Body of a sealed spotlight, 100 a year. Everything is measured along the lamp's axis from the front face of the bracket that holds it, forward positive.

The bracket is 18 mm thick with a 22 mm bore and a 30 mm ring round it. The lamp is an MR11, 35 mm across and 31.5 mm long without pins, plugged into a round holder 17 mm across and 9 mm long; the lamp's front lies at 23.1. A toughened glass, 40 x 3 mm, closes the front. It sits in a screwed bezel with an M42 x 1 thread, whose glass seat is 15.4 mm ahead of its back edge. A 1.5 mm O-ring, 36 mm inside, goes behind the glass.

At the back a cap with an M18 x 1 thread pulls against the bracket. Its mouth has a 22 mm bore, 5.5 mm deep, for another 1.5 mm O-ring. The lead leaves through the cap.

Stay within 28 mm of the axis. Spray, 3 W of heat, knocks of 3 g.

All the neighbours are round and on one axis, so this is a turned piece. 6061 also carries the lamp's 3 W to the outside.

A 30 mm collar bears on the bracket's front and a 21.95 mm neck passes through its bore. The cap pulls on an M18 thread behind, so the shell clamps itself with no screws.

The bezel lands on a shoulder at 11 mm. That puts the back of the glass at 11 + 15.4 − 3 = 23.4 mm. The shell ends at 22.2 mm, so the 1.5 mm ring is squeezed to 1.2 mm.

Inside, a 17.5 mm bore takes the holder and a cone opens to 33 mm for the reflector. A 35.2 mm step centres the lamp's rim.

The rear O-ring's groove is at −20.5 mm, inside the cap's mouth. The holder's bore stops at −18 mm and only a 13 mm lead hole goes on, so 3.3 mm of wall is left under the groove. Over the holder it would be 1.1 mm.

The part in build123d (millimetres):

```python
"""Lamp shell."""

from build123d import *

PLAY = 0.05
LEAD = 0.5
RING_GROOVE_W = 2
RING_GROOVE_DEPTH = 1.15
BRIDGE_RING = 30
NECK_D, SHELL_D, SHELL_SHOULDER, SHELL_END, SHELL_TAIL = 22, 44, 11, 22.2, -31.5
BEZEL_THREAD = 42
TAIL_THREAD = 18
MR11_D = 35
LAMP_BORE = 13
LAMP_RING_Z = -20.5
HOLDER_BORE = 17.5
HOLDER_FLOOR = -18


def notch(radius, middle, width=RING_GROOVE_W, depth=RING_GROOVE_DEPTH):
    """Corners of a groove in an outside diameter, with z rising."""
    return [(radius, middle - width / 2), (radius - depth, middle - width / 2), (radius - depth, middle + width / 2), (radius, middle + width / 2)]


NECK_R, NECK_END, SHELL_CONE = (NECK_D - PLAY) / 2, LAMP_RING_Z - 2.5, 8
SHELL_PROFILE = [
    (LAMP_BORE / 2, SHELL_TAIL), (TAIL_THREAD / 2 - 0.7, SHELL_TAIL), (TAIL_THREAD / 2, SHELL_TAIL + 0.7), *notch(TAIL_THREAD / 2, NECK_END - 1, 2, 0.8)[:3],
    (NECK_R - LEAD, NECK_END), (NECK_R, NECK_END + LEAD), *notch(NECK_R, LAMP_RING_Z), (NECK_R, 0), (BRIDGE_RING / 2, 0), (BRIDGE_RING / 2, 2), (SHELL_D / 2 - 3, 3), (SHELL_D / 2, 6),
    (SHELL_D / 2, SHELL_SHOULDER), *notch(BEZEL_THREAD / 2, SHELL_SHOULDER + 1, 2, 0.8)[1:], (BEZEL_THREAD / 2, SHELL_END - 0.7), (BEZEL_THREAD / 2 - 0.7, SHELL_END),
    (MR11_D / 2 + 0.1, SHELL_END), (MR11_D / 2 + 0.1, SHELL_END - 2), (MR11_D / 2 - 1, SHELL_END - 2), (MR11_D / 2 - 1, SHELL_CONE),
    (HOLDER_BORE / 2, SHELL_CONE - (MR11_D - HOLDER_BORE) / 2 + 1), (HOLDER_BORE / 2, HOLDER_FLOOR), (LAMP_BORE / 2, HOLDER_FLOOR)]
profile = SHELL_PROFILE

with BuildPart() as piece:
    with BuildSketch(Plane.XZ):
        Polygon(*profile, align=None)
    revolve(axis=Axis.Z)

result = piece.part
```
